One half of a hand-squeezed spring clamp that holds a glass funnel on a glass base; 2,000 a year. The datum is the hinge pin's axis, 5 mm diameter.

- Glass axis: 27 mm in front. The base's neck is 25 mm across and widens upward at 45°, passing 27.5 mm diameter at 12.1 mm below the pin. Its flange above is 39 mm across. Bear here with 47 N, equally on both sides.
- Upper lever: ears 37 mm over their outsides at the pin, its walls spreading 9.5° each toward the glass. Its handle ends 48 mm behind the pin and comes down to 12.1 mm below it at full squeeze.
- Spring: presses down with 69 N, rising to 110 N at full squeeze, at 18.5 mm behind the pin, 12.1 mm below it.
- Hand: up to 50 N, 44 mm behind the pin.
- Light; survives 134 °C steam.

A channel is stiff for its weight and comes from one flat blank. I use 1.5 mm aluminium 5052-H32, laser cut and bent at a 1.5 mm inside radius. The pin holes are drilled in line after bending, at 5.1 mm, then the part is anodised.

The floor lies 12.1 mm below the pin, where it meets the neck, carries the spring and stops the other handle. The walls follow the upper lever's 9.5° slant with 0.8 mm of play each side. That makes the channel about 51 mm wide at the glass's axis, clear of the flange, and about 25 mm at the handle's end.

The fork's straight tines are 27.5 mm apart, so both edges land on the cone. Its round root stands 1.2 mm clear of the glass, so only the tines bear.

The walls rise into rounded ears at the pin. Beside them, two 9.5 mm walls alone take a 50 N squeeze at 50 × 31.6 / 45 = 35 MPa.

The part in CadQuery (millimetres):

```python
"""Lower lever."""

from math import cos, radians, sin, sqrt
import cadquery as cq

MEMBRANE_T = 0.15
FUNNEL_FORK_Z = 10.5
BASE_FORK_Z, BASE_H = 88, 95.5  # its top is ground flat
SEAT_Z = 6
SHEET, BEND_R = 1.5, 1.5
HANDLE_L, JAW_L, REACH = 48, 35, 27  # from the pin to the handle's end, the fork's end and the glass's axis
TAPER = 9.5  # each wall, in plan
UPPER_W, EAR_PLAY = 37, 0.8  # at the pin; the slanted ears use up half the play as they turn
LOWER_W = UPPER_W + 2 * (SHEET + EAR_PLAY)
WALL_END_H, WALL_ROOT_H, EAR_R = 6, 9.5, 6
FORK_W, FORK_CORNER = 27.5, 2
FORK_RELIEF = 1.2  # only the tines may bear, so the fork's root stands a little off the tube
PIVOT_D = 5.1  # drilled in line after bending
RING_Z = BASE_H
MEMBRANE_Z = RING_Z + SEAT_Z
FUNNEL_Z = MEMBRANE_Z + MEMBRANE_T
FLOOR = (FUNNEL_Z + FUNNEL_FORK_Z - BASE_FORK_Z) / 2  # from the pin to the inside of each lever
BACK = FLOOR + SHEET


def outline(corners):
    """A face through corners (x, y); a third number is the corner's radius."""
    sketch = cq.Sketch().polygon([corner[:2] for corner in corners + corners[:1]])
    for x, y, *radius in corners:
        if radius:
            corner = cq.selectors.NearestToPointSelector((x, y, 0))
            sketch = sketch.reset().vertices(corner).fillet(radius[0])
    return sketch.reset()


def wall_corners():
    """A wall's free edge from handle to fork: (along the wall, height over the back, radius)."""
    handle, jaw = -HANDLE_L / cos(radians(TAPER)), JAW_L / cos(radians(TAPER))
    apex = BACK + EAR_R * sqrt(2)  # the ear's flanks stand at 45 degrees
    root = apex - WALL_ROOT_H
    return [(handle, WALL_END_H, 1), (-root, WALL_ROOT_H, 1), (0, apex, EAR_R), (root, WALL_ROOT_H, 1), (jaw, WALL_END_H, 1)]


def wall_plane(width):
    """The outside of the wall toward -y: x along the wall, y up from the back."""
    c, s = cos(radians(TAPER)), sin(radians(TAPER))
    return cq.Plane(origin=(0, -width / 2, -BACK), xDir=(c, -s, 0), normal=(-s, -c, 0))


def web_corners(width):
    """Where the bend leaves the flat back, at the handle's end and at the fork's."""
    edge = wall_corners()
    return [wall_plane(width).toWorldCoords((u, 0, -BEND_R - SHEET)) for u in (edge[0][0], edge[-1][0])]


width = LOWER_W

wall, edge, bend = wall_plane(width), wall_corners(), BEND_R + SHEET
handle, jaw = web_corners(width)

fork = (
    cq.Workplane("XY", origin=(REACH - FORK_RELIEF + FORK_W / 2, 0, -BACK))
    .slot2D(2 * FORK_W, FORK_W)
    .extrude(SHEET)
)
back = (
    cq.Workplane("XY", origin=(0, 0, -BACK))
    .polyline([(handle.x, 0), (handle.x, handle.y), (jaw.x, jaw.y), (jaw.x, 0)])
    .close()
    .extrude(SHEET)
    .cut(fork)
    .edges("|Z")
    .edges(cq.selectors.NearestToPointSelector((jaw.x, -FORK_W / 2, -BACK + SHEET / 2)))
    .fillet(FORK_CORNER)
)

corner = (
    cq.Workplane(cq.Plane(origin=handle + cq.Vector(0, 0, bend), xDir=wall.zDir * -1, normal=wall.xDir))
    .moveTo(-bend, 0)
    .threePointArc((-bend * sqrt(0.5), -bend * sqrt(0.5)), (0, -bend))
    .lineTo(0, -BEND_R)
    .threePointArc((-BEND_R * sqrt(0.5), -BEND_R * sqrt(0.5)), (-BEND_R, 0))
    .close()
    .extrude((jaw - handle).Length)
)

side = (
    cq.Workplane(wall)
    .placeSketch(outline([(edge[-1][0], bend), *edge[::-1], (edge[0][0], bend)]))
    .extrude(-SHEET)
)

pivot = cq.Workplane("XZ").circle(PIVOT_D / 2).extrude(width, both=True)

result = back.union(corner).union(side).mirror("XZ", union=True).cut(pivot)
```
